- Top beam of a free-standing portal over a cutting table. It carries lights, a camera and a projector, and may sag at most 2 mm.
- Datum: mid-length, on the bar's axis; x along it, z up.
- Posts: 80 mm square, axes at x ±1,470, tops at z = -41. The bar may reach as far as their inner faces.
- Corner plates on the front and rear faces, 80 mm apart, with M8 at x ±1,060 and ±1,215, z 0.
- Two lamp arms underneath at x ±440, 150 N each: four M8, 120 (x) x 44 (y).
- Camera, underneath: M8 at x 36 and 64.
- Projector hanger, front face: M8 at x -1,313, z -18 and x -1,265, z 18.
- All screws come from outside.
- Indoors; 200 a year; erected on site.

The posts' inner faces are 2,860 mm apart. The bar is 2,858 mm long and ends 1 mm short of each, so it hangs in the corner plates and doesn't stand on the posts.

An 80 x 80 x 4 mm S235 tube gives the corner plates their 80 mm faces. Taken as simply supported, it sags 0.3 mm under its own 27 kg and 0.5 mm under the two lamp arms, together less than half the limit. The projector hangs close to a post and adds little.

The tube is sawn and drilled, with no welding on it, so it stays straight. Every screw enters a 4 mm wall that can't be reached from inside, so all holes are 11 mm and take M8 rivet nuts. There are eight at the ends, eight for the lamps, two for the camera and two for the hanger.

The hanger's two holes are set diagonally, which gives them 36 mm of height to resist tipping.

The model, in FreeCAD:

```python
"""Crossbar."""

import FreeCAD as App
import Part
from FreeCAD import Vector

PORTAL_X = 1470
POST = 80
POST_WALL = 4
SLEEVE_BOLTS = (255, 410)
LAMP_X = 440
RIVET_HOLE = 11
UP = Vector(0, 0, 1)
BACK = Vector(0, 1, 0)
SIDES = (-1, 1)


def about(size):
    return -size / 2, size / 2


def grid(xs, ys, zs):
    return [Vector(x, y, z) for x in xs for y in ys for z in zs]


def moved(points, x=0, y=0, z=0):
    return [p + Vector(x, y, z) for p in points]


def drill(points, way, d, depth):
    """Cutters from the points along way, 1 mm longer at both ends."""
    return [Part.makeCylinder(d / 2, depth + 2, p - way, way) for p in points]


def rounded_bar(w, h, r, span):
    """A bar along x with its long edges rounded."""
    length = span[1] - span[0]
    bar = Part.makeBox(length, w, h, Vector(span[0], -w / 2, -h / 2))
    return bar.makeFillet(r, [e for e in bar.Edges if e.BoundBox.XLength > length / 2])


def box_tube(w, h, wall, r, span):
    outside = rounded_bar(w, h, r, span)
    inside = rounded_bar(w - 2 * wall, h - 2 * wall, max(r - wall, 0.5), span)
    return outside.cut(inside)


CROSSBAR_L = 2 * (PORTAL_X - POST / 2 - 1)
ARM_PLATE_SCREWS = grid(about(120), about(44), [0])
CAMERA_X, CAMERA_PLATE_SCREWS = 8, grid((28, 56), [0], [0])
HANGER_X, HANGER_SCREWS = 183, [Vector(-26, 0, -18), Vector(22, 0, 18)]


def make_crossbar():
    tube = box_tube(POST, POST, POST_WALL, 6, about(CROSSBAR_L))
    holes = []
    for s in SIDES:
        holes += drill(grid([k * (PORTAL_X - x) for k in SIDES for x in SLEEVE_BOLTS], [s * POST / 2], [0]), Vector(0, -s, 0), RIVET_HOLE, POST_WALL)
        holes += drill(moved(ARM_PLATE_SCREWS, s * LAMP_X, 0, -POST / 2), UP, RIVET_HOLE, POST_WALL)
    holes += drill(moved(CAMERA_PLATE_SCREWS, CAMERA_X, 0, -POST / 2), UP, RIVET_HOLE, POST_WALL)
    holes += drill(moved(HANGER_SCREWS, HANGER_X - PORTAL_X, -POST / 2), BACK, RIVET_HOLE, POST_WALL)
    return tube.cut(holes)


result = make_crossbar()
Part.show(result)
```
